A small bell hangs on the wire loop at the end of a spring, and this piece joins the two. The loop is 0.55 mm wire with a 2.4 mm bore, 3.5 mm across outside, and is sprung 0.4 mm out of flat. Beside it lies the bell's eye, a flat steel lug 1.0 mm thick and 3.8 mm wide with a 1.7 mm hole.

The joint must be fast in the eye, while the loop turns on it with steady friction: the angler sets the bell by hand and it stays, against 0.7 N mm of weight. To rub, the loop must be held nearly flat but not jammed. A 6.5 N tug on the bell passes through the joint. The bell's neck is 2.2 mm from the joint's axis, so nothing wider may turn there. It is closed at a bench with a hand press, 250,000 times a year, and gets wet.

Squeezing loop and eye together with a plain rivet would leave the friction to the press operator. A shoulder sets it instead. It is 0.65 mm long, 0.1 mm more than the wire, so the sprung loop is always pressed but never clamped. At 2.2 mm in diameter it leaves the loop 0.2 mm to turn.

The head is 3.8 mm across, which covers the 3.5 mm loop and still clears the neck by 0.3 mm. It is 0.8 mm thick, with its edges rounded for the fingers.

Beyond the shoulder the shank fills the eye's 1.7 mm hole, and a hollow tail with a 1.1 mm bore is rolled over the far side. That clamps the eye against the shoulder with little force. The roll stops at 2.4 mm, 1.5 times the 1.6 mm tail, because cold-headed metal may split if it goes further. The rivet is cold-headed in C10C for softness, then zinc-plated.

The model, in OpenSCAD:

```openscad
// Rivet. Origin under the head; the hollow tail is rolled over the eye.

$fn = 96;

EYE_T = 1;
STEM_WIRE = 0.55;
LOOP_BORE = 2.4;
RIVET_HEAD_D = 3.8;
RIVET_HEAD_H = 0.8;
RIVET_EDGE = 0.2;
SHOULDER_D = LOOP_BORE - 0.2;
SHOULDER_L = STEM_WIRE + 0.1;
RIVET_D = 1.6;
RIVET_BORE = 1.1;
RIVET_HOLE_D = 1.7;  // the hollow shank swells to fill the eye's hole
RIVET_TAIL_D = 1.5 * RIVET_D;  // as far as a cold-headed tail rolls without splitting
RIVET_GRIP = SHOULDER_L + EYE_T;

curl = (RIVET_TAIL_D - RIVET_BORE) / 4;
curl_x = RIVET_BORE / 2 + curl;
curl_bore = curl - (RIVET_D - RIVET_BORE) / 2;

module head() {
    hull() {
        square([RIVET_HEAD_D / 2 - RIVET_EDGE, RIVET_HEAD_H]);
        for (z = [RIVET_EDGE, RIVET_HEAD_H - RIVET_EDGE])
            translate([RIVET_HEAD_D / 2 - RIVET_EDGE, z])
                circle(r = RIVET_EDGE);
    }
}

module shoulder() {
    translate([0, -SHOULDER_L])
        square([SHOULDER_D / 2, SHOULDER_L]);
}

module shank() {
    translate([0, -RIVET_GRIP])
        square([RIVET_HOLE_D / 2, RIVET_GRIP]);
}

module tail() {
    translate([curl_x, -RIVET_GRIP])
        difference() {
            circle(r = curl);
            circle(r = curl_bore);
            translate([-2 * curl, 0])
                square([4 * curl, 2 * curl]);
        }
}

rotate_extrude() {
    head();
    shoulder();
    shank();
    tail();
}
```
